Three litres of water surge from side to side in our drone's tank, with up to 10 N at a 20° tilt. Design the plate that damps this. It hangs from the lid in the plane x = 0 and lifts out with it.

Datum: centre of the lid's underside, y forward, z up. The lid is 3 mm thick and has two slots, 20.2 x 2.2 mm, lengthwise along y at y = ±45. A second plate, 2 mm thick and 130 mm deep, crosses at y = -17. It has a 2.2 mm slot at x = 0, from its top down to z = -65, and is pushed up from below after yours is in.

The tank's inner walls are at y = ±87 down to z = -67, narrow to ±75.5 at z = -98, and the floor is at z = -163. Water stands up to z = -62. A float, 17 mm across, hangs at (12, 0). Water must still pass to the drain. Five a year.

A flat outline is enough, so I laser-cut it from 2 mm PET sheet, which suits the lid's slots. Two 20 mm tabs, 3 mm high, fill the lid's thickness and are glued there.

The plate is 130 mm deep and leaves 33 mm free above the floor for water to reach the drain. Its edges follow the tank's step, at y = ±81 above and ±69.5 below. That keeps at least 5 mm from the walls, so it lifts out straight.

A 2.2 mm slot from the lower edge up to z = -65 laps the crossing plate's slot. The crossing plate then braces this one against the surge, which would otherwise bend the tabs. Nine 26 mm holes stand in three rows. The lower six let the water through slowly instead of throwing it back; the top three end at z = -38, above the water, and pass only splashes. Their columns at y = -44, 10 and 46 miss the slot. At 2 mm, the plate clears the float by 2.5 mm.

The part in CadQuery (millimetres):

```python
"""Baffle. It damps the slosh from side to side.

It is drawn flat: x here is the brief's y, y is the brief's z, and the thickness, z = 0 to 2, is the brief's x = -1 to 1.
"""

import cadquery as cq

TUB_NARROWER = 20
TUB_LOW = 97.5
TUB_HIGH = 109
LID_T = 3
BAFFLE_T, BAFFLE_TABS, BAFFLE_TAB, BAFFLE_H, CROSS_Y = 2, (-45, 45), 20, 130, -17  # two crossed baffles
less = TUB_NARROWER
lap = (CROSS_Y, -BAFFLE_H)
holes = (-44, 10, 46)

upper, lower = [half - less - 8 for half in (TUB_HIGH, TUB_LOW)]

plate = (
    cq.Workplane("XY")
    .polyline([(-upper, 0), (-upper, -50), (-lower, -90), (-lower, -BAFFLE_H), (lower, -BAFFLE_H), (lower, -90), (upper, -50), (upper, 0)])
    .close()
    .extrude(BAFFLE_T)
    .edges("|Z")
    .fillet(6)
)
tabs = (
    cq.Workplane("XY")
    .pushPoints([(x, 0) for x in BAFFLE_TABS])
    .rect(BAFFLE_TAB, 2 * LID_T)
    .extrude(BAFFLE_T)
)
slot = cq.Workplane("XY").center(*lap).rect(BAFFLE_T + 0.2, BAFFLE_H).extrude(BAFFLE_T)
openings = (
    cq.Workplane("XY")
    .pushPoints([(x, -BAFFLE_H / 2 + dy) for x in holes for dy in (-40, 0, 40)])
    .circle(13)
    .extrude(BAFFLE_T)
)

result = plate.union(tabs).cut(slot).cut(openings)
```
